- Ends the travel of a hand-pushed bridge and holds it there, one stop on each side of the machine. The two sides mirror each other.
- Zero is the rail's centre line on the base; "inboard" is toward the machine's middle.
- Base: a row of M4 threads 16.5 mm inboard, 12 mm apart along the rail, 10 mm deep.
- Rail: 15 mm wide and 15 mm high. Pins beside it stand 4 mm high and reach 11.5 mm inboard.
- Carriage: must be met over the rail, centred 21.75 mm up, through a rubber pad 15 wide, 12 high and 2 mm thick. A magnet 10 mm across and 10 mm long sits behind the pad.
- Setting: the stop puts a blade over the middle of an 8 mm groove, so it needs fine adjustment. A second groove lies 12 mm further on.
- Loads: a 30 N push, and arrival at 0.5 m/s.
- 120 a year, indoors.

The base's threads lie beside the rail, but the carriage must be met above it. So the stop is an inverted L, milled from 6061-T6, tumbled and anodised. Its leg is 11 mm wide and clears the pins by 0.5 mm. Its arm starts 15.5 mm up, 0.5 mm over the rail.

The arm is 12.5 mm thick, which leaves 1.2 mm above and below the 10.1 mm magnet bore. Both ends have a bore, so one part, turned half round, serves either side.

A slot 4.5 mm wide and 28 mm between centres takes two M4 screws 24 mm apart. That gives 28 - 24 = 4 mm of fine setting, and moving both screws one thread along reaches the second groove. The screw heads sit in a recess 8 mm wide and 10 mm deep. With 18 mm left below them, 25 mm screws enter the base by 7 mm.

The part in CadQuery (millimetres):

```python
"""Home stop. Stands beside the rail and reaches over it.

Y is zero at the stop's inboard face, 23 mm inboard of the rail's centre line, and grows inboard. Z is zero on the base.
"""

import cadquery as cq

CLEAR = {2: 2.4, 3: 3.4, 4: 4.5, 5: 5.5, 6: 6.6}
RAIL_Y = 197
HOME_L, HOME_W, HOME_H, HOME_LEG, HOME_UNDER = 40, 30.5, 28, 11, 15.5
HOME_Y, HOME_SLOT_IN, HOME_SLOT, HOME_RECESS, HOME_SINK = 174, 6.5, 28, 8, 10
MAGNET_D, MAGNET_L, GLUE_PLAY = 10, 10, 0.1  # one behind each buffer; the two hold the bridge at home with 15 N
SIDES = (-1, 1)
MAGNET_SEATS = {e: (e * HOME_L / 2, HOME_Y - RAIL_Y, (HOME_H + HOME_UNDER) / 2) for e in SIDES}  # one for each side of the base


stop = (
    cq.Workplane("YZ")
    .polyline([
        (0, 0),
        (0, HOME_H),
        (-HOME_W, HOME_H),
        (-HOME_W, HOME_UNDER),
        (-HOME_LEG, HOME_UNDER),
        (-HOME_LEG, 0),
    ])
    .close()
    .extrude(HOME_L / 2, both=True)
)

for width, depth in ((HOME_RECESS, HOME_SINK), (CLEAR[4], HOME_H)):
    slot = (
        cq.Workplane("XY", origin=(0, -HOME_SLOT_IN, HOME_H))
        .slot2D(HOME_SLOT + width, width)
        .extrude(-depth)
    )
    stop = stop.cut(slot)

for end, seat in MAGNET_SEATS.items():
    pocket = (
        cq.Workplane("YZ", origin=seat)
        .circle((MAGNET_D + GLUE_PLAY) / 2)
        .extrude(-end * MAGNET_L)
    )
    stop = stop.cut(pocket)

result = stop
```
